- Links the lower end of a hip muscle bundle to a wrap above the knee.
- Datum: the middle bar of the bundle's ladder lock.
- Lock: 10 mm thick, with a bar 5 mm wide between two slots of 41 by 5 mm, then a lip 4 mm wide. The bar is cut back by 4 mm on the wearer's side. The pull must nip the loose end against the lip.
- Wrap: its sewing edge starts 68 mm from the bar, and a strip 12 mm deep is free for stitches.
- Pull: about 12 N standing, 205 N in a full squat.
- The muscle runs out of travel in a squat, so this link must lengthen by at least 90 mm there, but by less than 10 mm at 12 N.
- Setting by hand: 25 mm each way.
- Worn behind the thigh, with sweat.
- 120 a year.

The leg has a free length of 86 mm, 18 mm more than the brief has between bar and sewing edge, because the setting by hand needs it (see below). Even so, 90 mm of give means stretching to more than twice the length. Plain webbing can't do that, so I choose heavy woven elastic that doubles at 135 N and goes taut at 150% stretch. It gives 7.6 mm at 12 N. It is taut from 203 N, having given 129 mm, and then passes the rest of the pull on like a strap.

The width is 38 mm, which runs freely in the 41 mm slots. At 1.5 mm thick, 205 N makes 3.6 N/mm².

The elastic goes round the middle bar, and its loaded leg bears on the loose end at the lip, so more pull grips harder. The loose end reaches 55 mm from the bar. Let out by 25 mm, it still shows 18 mm beyond the lip.

But the setting changes the free length too. With 68 mm free and an elastic that doubles at 110 N, a tab taken in by 25 mm has 43 mm left to stretch and gives 64.5 mm, 25.5 mm short of what a squat needs. Let out by 25 mm, it gives 10.1 mm at 12 N, just over the limit. So the leg is 98 mm long, with 86 mm free, and the elastic is the stiffer one. Taken in, this tab gives 91.5 mm and is taut at 203 N; let out, it gives 9.9 mm at 12 N. Only an elastic that doubles at 134 to 138 N keeps both limits, and woven elastic varies more than that, so a sample of each roll is stretched on a scale before any is cut. It must double within these limits and stretch by at least 148% at 205 N, since a tab taken in has to give 90 mm from 61 mm. A roll that fails goes back.

The wrap stays where it is, so I ask the muscle's designer to end the muscle 18 mm higher, and to move its last bend up with it. The shorter muscle must also keep its travel, or the tab would have to give some 8 mm more: I ask for a braided sleeve 1.48 times as long taut as worn, instead of 1.45, which gives 165 mm over 344 mm where it gave 163 mm over 362 mm. No tab is made before the muscle is changed: on the present one only 68 mm would be free, and taken in by 25 mm the tab would still give only 64.5 mm.

It is a straight strip with rounded corners, cut by laser. The last 12 mm of the leg take the bar tacks.

CAD program (build123d, mm):

```python
"""Anchor tab."""

import math
from collections import namedtuple
from build123d import *

RIGHT = 1
WEBBING = 1.5
LAP_GAP = 0.2  # clearance between the leg and the loose end
TAB_W = 38
ANCHOR_TAB_L = 98  # 86 of it stretch, so that it still gives 90 when taken in by 25
ANCHOR_TAIL = 55
LADDER_T = 10
LADDER_SLOT = 5
LADDER_BAR = 5
LADDER_RISE = 4
LIP_START = LADDER_BAR / 2 + LADDER_SLOT  # from the middle bar
TAIL_DEPTH, LEG_DEPTH = (LADDER_T + WEBBING) / 2, (LADDER_T + 3 * WEBBING) / 2 + LAP_GAP  # of a strap's two layers under the lip
Pattern = namedtuple("Pattern", "blank thick bends place")
Bend = namedtuple("Bend", "start angle radius skew", defaults=[0])  # where it starts along the blank, its angle, its mean radius and its line's skew
Run = namedtuple("Run", "length bends place legs")


def unrolled(points):
    legs = [(Vector(a[:2]), Vector(b[:2]) - Vector(a[:2])) for a, b in zip(points, points[1:])]
    bends, stations = [], [0]
    for (_, before), (_, after), (*_, radius) in zip(legs, legs[1:], points[1:]):
        turn = math.atan2(before.cross(after).Z, before.dot(after))
        setback = radius * math.tan(abs(turn) / 2)
        bends.append(Bend(stations[-1] + before.length - setback, -math.degrees(turn), radius))
        stations.append(bends[-1].start + radius * abs(turn) - setback)
    start, heading = legs[0]
    place = Plane(start, heading, heading.cross(Vector(0, 0, 1)))
    return Run(stations[-1] + legs[-1][1].length, bends, place, [(s, a, way.normalized()) for s, (a, way) in zip(stations, legs)])


def bend_line(bend):
    """A frame on the blank whose Y axis is the line where a bend starts."""
    return Pos(bend.start, 0) * Rot(0, 0, bend.skew)


def past(bend):
    """How a bend moves the flat that follows it."""
    line, pivot = bend_line(bend), Pos(0, 0, math.copysign(bend.radius, bend.angle))
    return line * pivot * Rot(0, -bend.angle, 0) * pivot.inverse() * Pos(-bend.radius * math.radians(abs(bend.angle)), 0, 0) * line.inverse()


def reeved(width, length, tail, bends=(), side=RIGHT):
    """The pattern of webbing in a ladder lock whose middle bar is the Y axis. Its leg runs toward +X, and its pull nips the tail against the lip."""
    flank, top, tight = LADDER_BAR / 2 + 1, LADDER_T / 2 + 1, 2.3
    run = unrolled([*tail[::-1], (LIP_START - 1.3, TAIL_DEPTH, tight), (flank, -top, tight), (-flank, -top, tight),
                    (-flank, top - LADDER_RISE, tight), (LIP_START - 0.5, LEG_DEPTH, 4), (length, LEG_DEPTH, 0)])
    with BuildSketch() as blank:
        RectangleRounded(run.length, width, 2, align=(Align.MIN, Align.CENTER))
    onward = [Bend(run.length - length + start, angle, radius, side * skew) for start, angle, radius, skew in bends]
    return Pattern(blank.face(), WEBBING, run.bends + onward, Plane(Rot(-90, 0, 0) * run.place.location))


def anchor_tab_pattern():
    """Elastic, bar-tacked to the knee wrap's lower edge: it gives a few mm in walking, and in a deep squat what the muscle can't.
    Its tail sets the hip muscles to the wearer, by 25 each way."""
    return reeved(TAB_W, ANCHOR_TAB_L, [(ANCHOR_TAIL, TAIL_DEPTH, 0)])


pattern = anchor_tab_pattern()

blank, thick, bends, place = pattern
place, rest, solids = place.location, blank, []
before, beyond = (Face.make_rect(2000, 2000, Plane((x, 0, 0))) for x in (-1000, 1000))
for bend in [*bends, Bend(blank.bounding_box().max.X + 1, 0, 0)]:
    line, angle = bend_line(bend), bend.angle
    solids += [place * Pos(0, 0, -thick / 2) * Solid.extrude(f, (0, 0, thick)) for f in (rest & line * before).faces()]
    if angle:
        allowance, pivot, turned = bend.radius * math.radians(abs(angle)), Pos(0, 0, math.copysign(bend.radius, angle)), line.inverse() * blank
        spans = [(turned & Edge.make_line((x := allowance * k / 8, -500), (x, 500))).edges()[0].bounding_box() for k in range(9)]
        sections = [Face.make_rect(s.size.Y, thick, Plane((0, s.center().Y, 0), (0, 1, 0), (1, 0, 0))) for s in spans]
        if all(abs(s.min.Y - spans[0].min.Y) + abs(s.max.Y - spans[0].max.Y) < 1e-4 for s in spans):
            curve = Solid.revolve(sections[0], abs(angle), Axis(pivot.position, (0, -angle, 0)))
        else:
            curve = Solid.make_loft([pivot * Rot(0, -angle * k / 8, 0) * pivot.inverse() * f.outer_wire() for k, f in enumerate(sections)])
        solids.append(place * line * curve)
        place = place * past(bend)
        rest = (blank & line * Pos(allowance, 0) * beyond).face()
with BuildPart() as piece:
    add(solids)

result = piece.part
```
